A robot's prescribed plastic wheels have a plain bore and can't be keyed. Design the piece that joins one wheel to its axle.

The datum is the inner face of the wheel's centre; outward is positive.
- Wheel: centre 20 mm thick, bore 28.6 mm, six holes for M5 screws on a 47.6 mm circle. The M5 x 30 screws go in from outside.
- Axle: 12.7 mm steel with a 3.2 mm square key, which stands 1.4 mm proud and ends at +16 mm.
- A chain runs 23 mm inboard of the datum; a bearing begins 31 mm outboard.
- Torque: up to 50 N m, when one wheel alone grips.
- The wheel must run true and must not creep along the axle.
- Indoor use, with frequent reversing.

The robot has six wheels, so six are needed a year.

Torque has to pass from a narrow key to a soft wheel. The hub is turned from 6061 bar in three steps: a 28.5 mm pilot, a 58 mm flange and a 25 mm boss.

The pilot fills 16 mm of the wheel's bore and centres it. Pilot, flange face and the 12.73 mm bore are turned in one chucking, so the wheel runs true to the axle.

The flange is 8 mm thick and tapped M5 in six places, so no nuts are needed. At 50 N m each screw carries 50,000 / 23.8 / 6 = 350 N.

The key is the tight spot. Its force is 50,000 / 6.35 = 7,900 N. On about 34 mm of length and 1.37 mm of height that is 170 MPa, against a yield of about 276. This is why the keyway is broached through the full 36 mm of hub rather than the flange alone.

The boss reaches 20 mm inboard, 3 mm short of the chain, and holds an M5 set screw against creep.

The model, in build123d:

```python
"""Wheel hub."""

import math
from build123d import *

Y = Vector(0, 1, 0)
Z = Vector(0, 0, 1)
UP_FROM = (Align.CENTER, Align.CENTER, Align.MIN)
LEAD_IN = 0.4
HUB_BORE = 12.73
KEY = 3.2
KEYWAY_TOP = 7.9
WHEEL_PCD = 47.6
WHEEL_SCREWS = 6
HUB_STEPS = [(25, -20, -8), (58, -8, 0), (28.5, 0, 16)]  # diameter, from, to


def polar(radius, angle, centre=(0, 0)):
    return (centre[0] + radius * math.cos(math.radians(angle)), centre[1] + radius * math.sin(math.radians(angle)))


def drill(at, way, d, depth):
    """A hole in the part that is being built."""
    with Locations(Plane(at, z_dir=way)):
        Cylinder(d / 2, depth, align=UP_FROM, mode=Mode.SUBTRACT)


def stepped(steps):
    """Turns the part that is being built, about z, with a lead-in at each end."""
    outline = [(d / 2, z) for d, start, end in steps for z in (start, end)]
    (r0, z0), (r1, z1) = outline[0], outline[-1]
    with BuildPart(mode=Mode.PRIVATE) as turned:
        with BuildSketch(Plane.XZ):
            Polygon((0, z0), (r0 - LEAD_IN, z0), (r0, z0 + LEAD_IN), *outline[1:-1], (r1, z1 - LEAD_IN), (r1 - LEAD_IN, z1), (0, z1), align=None)
        revolve(axis=Axis.Z)
    add(turned.part)


def keyed_bore(start, end, d=HUB_BORE, key=KEY, top=KEYWAY_TOP):
    drill((0, 0, start), Z, d, end - start)
    with Locations((0, 0, start)):
        Box(top, key, end - start, align=(Align.MIN, Align.CENTER, Align.MIN), mode=Mode.SUBTRACT)


def lead_in(d, z, way, at=(0, 0)):
    """The chamfer at the mouth of a bore that runs from z along way."""
    with Locations(Plane((*at, z), z_dir=way)):
        Cone(d / 2 + LEAD_IN, d / 2, LEAD_IN, align=UP_FROM, mode=Mode.SUBTRACT)


WHEEL_HOLES = [polar(WHEEL_PCD / 2, 360 * k / WHEEL_SCREWS) for k in range(WHEEL_SCREWS)]
HUB_SCREW_Z = sum(HUB_STEPS[0][1:]) / 2

with BuildPart() as hub:
    stepped(HUB_STEPS)
    keyed_bore(HUB_STEPS[0][1], HUB_STEPS[-1][2])
    lead_in(HUB_BORE, HUB_STEPS[0][1], Z)
    for at in WHEEL_HOLES:
        drill((*at, 0), -Z, 5, -HUB_STEPS[1][1])
    drill((0, 0, HUB_SCREW_Z), Y, 5, HUB_STEPS[0][0] / 2)

result = hub.part
```
